A radio receiver listens with two whip aerials. Set at a right angle to each other, they don't both lose the signal at once when the aircraft turns. This part holds them below the frame.

- It hangs under a 2 mm plate. Datum: the plate's underside, midway between two holes for 2.9 × 9.5 mm tapping screws, at x ±29 mm, driven from above.
- Aerials: 3 mm across, 90 mm long, pointing down and outward to left and right.
- Their 1.2 mm cables come down through a slot in the plate, 22 mm long in x and 6 mm wide, centred on the datum.
- A grommet's edge lies 5.5 mm forward of the screw line; stay clear of it.
- It must not shield the aerials, and has to stand brushes with grass.
- 60 are needed a year.

Two slanting bores that meet a cable pocket are awkward to drill, and 60 pieces don't repay a mould. I print the holder in PA12 powder; nylon doesn't shield the aerials.

The body is a 10 mm thick bar, 68 mm long, so it stays 0.5 mm short of the grommet. Each aerial sits in a 3.3 mm bore at 45 degrees, which puts the two at 90 degrees. The bar deepens to 19 mm around these bores and so gives each about 7.5 mm of glued length.

A pocket of 23 × 6 mm, 11 mm deep, lies under the plate's slot, and the cables turn in it from the slot into the bores. At the ends the bar is about 10 mm deep. The screws reach 7.5 mm into 2.3 mm pilot holes there and cut their own thread.

CAD program (CadQuery, mm):

```python
"""Aerial holder. Sets the receiver's aerials at a right angle under the lower plate"""

import cadquery as cq

TAPPING_PILOT = 2.3
AERIAL = (3, 90)
AERIAL_TOP = (10, -10)
AERIAL_SCREW_X = 29


def both_sides(x, y):
    return [(x, y), (-x, y)]


AERIAL_PLACES = [
    cq.Plane(origin=(side * AERIAL_TOP[0], 0, AERIAL_TOP[1]), xDir=(0, 1, 0), normal=(side, 0, -1))
    for side in (1, -1)
]

half = [(AERIAL_SCREW_X + 5, 0), (AERIAL_SCREW_X + 5, -9), (20, -12), (14, -19), (5, -13)]
holder = (
    cq.Workplane("XZ")
    .polyline(half + [(-x, z) for x, z in half[::-1]])
    .close()
    .extrude(5, both=True)
    .copyWorkplane(cq.Workplane("XY"))
    .rect(2 * AERIAL_TOP[0] + 3, 6)
    .cutBlind(-(1 - AERIAL_TOP[1]))
)
for place in AERIAL_PLACES:
    holder = holder.cut(cq.Workplane(place).circle(AERIAL[0] / 2 + 0.15).extrude(20))
holder = (
    holder.copyWorkplane(cq.Workplane("XY"))
    .pushPoints(both_sides(AERIAL_SCREW_X, 0))
    .hole(TAPPING_PILOT)
)

result = holder
```
